Clamp a solar bracket's upright to a balcony handrail. The rail is round and horizontal, 38 to 51 mm in diameter. The upright's back plate is 6 mm thick and lies flat against it. It has two vertical slots, 28 x 9 mm, with centres 60 mm apart, one above the rail and one below.

The clamp goes round the rail from the balcony side and is tightened from beyond the plate with bought self-locking nuts, up to 9.4 mm high. On the smallest rail nothing may stand more than 55 mm past the plate's inner face, because panel bolts are there.

If the grip slips under snow, 800 N hangs on the clamp, shared by both sides, with the rail's centre up to 25.5 mm from the plate. It is outdoors for 20 years. We use two per bracket, 20,000 a year.

A U of round rod suits every rail in the range and can't lift off. The legs are 60 mm apart, like the slots, so both take load together.

Each leg may carry 400 N at 25.5 mm, or 10.2 N m. An M6 thread would see over 900 MPa at its root. M8 sees 384, or about 440 with the nut's pull, just under the 450 MPa yield of cold-worked 304 stainless, and it still passes a 9 mm slot.

The rod is 7.14 mm, the pitch diameter, because rolling raises the thread to 8 mm. It is cut, chamfered, rolled, bent cold and passivated. Between the threads 52 mm remain for the 51 mm rail.

The legs are 66 mm long, with 56 mm of thread that stops 10 mm before the bend. On a 38 mm rail the thread still reaches 7.6 mm from the plate's inner face toward the rail, so the nuts can close, and the tips stand 48 mm out on the other side.

The model, in FreeCAD:

```python
"""U-bolt. The lower leg lies on the x axis and points to -x; the bend starts at the origin."""

import FreeCAD as App
import Part
from FreeCAD import Vector

M8 = 8
HANDRAIL_MAX = 51
U_ROD = 7.14  # 9/32 inch, the pitch diameter of its rolled M8 threads: a size up from M6, which the snow load bends
U_PITCH = HANDRAIL_MAX + M8 + 1  # the largest handrail passes between the threads; the upright's slots have this pitch, so both legs bear
U_LEG, U_THREAD_L = 66, 56
U_CHAMFER = 0.5

section = Part.Face(Part.Wire(Part.makeCircle(U_ROD / 2, Vector(0, 0, 0), Vector(1, 0, 0))))
bend = section.revolve(Vector(0, 0, U_PITCH / 2), Vector(0, -1, 0), 180)

legs = []
threads = []
for z in (0, U_PITCH):
    legs.append(Part.makeCylinder(U_ROD / 2, U_LEG - U_THREAD_L, Vector(0, 0, z), Vector(-1, 0, 0)))
    thread = Part.makeCylinder(M8 / 2, U_THREAD_L, Vector(-U_LEG, 0, z), Vector(1, 0, 0))
    end = min(thread.Edges, key=lambda e: e.CenterOfMass.x)
    threads.append(thread.makeChamfer(U_CHAMFER, [end]))

result = bend.multiFuse(legs + threads).removeSplitter()
Part.show(result)
```
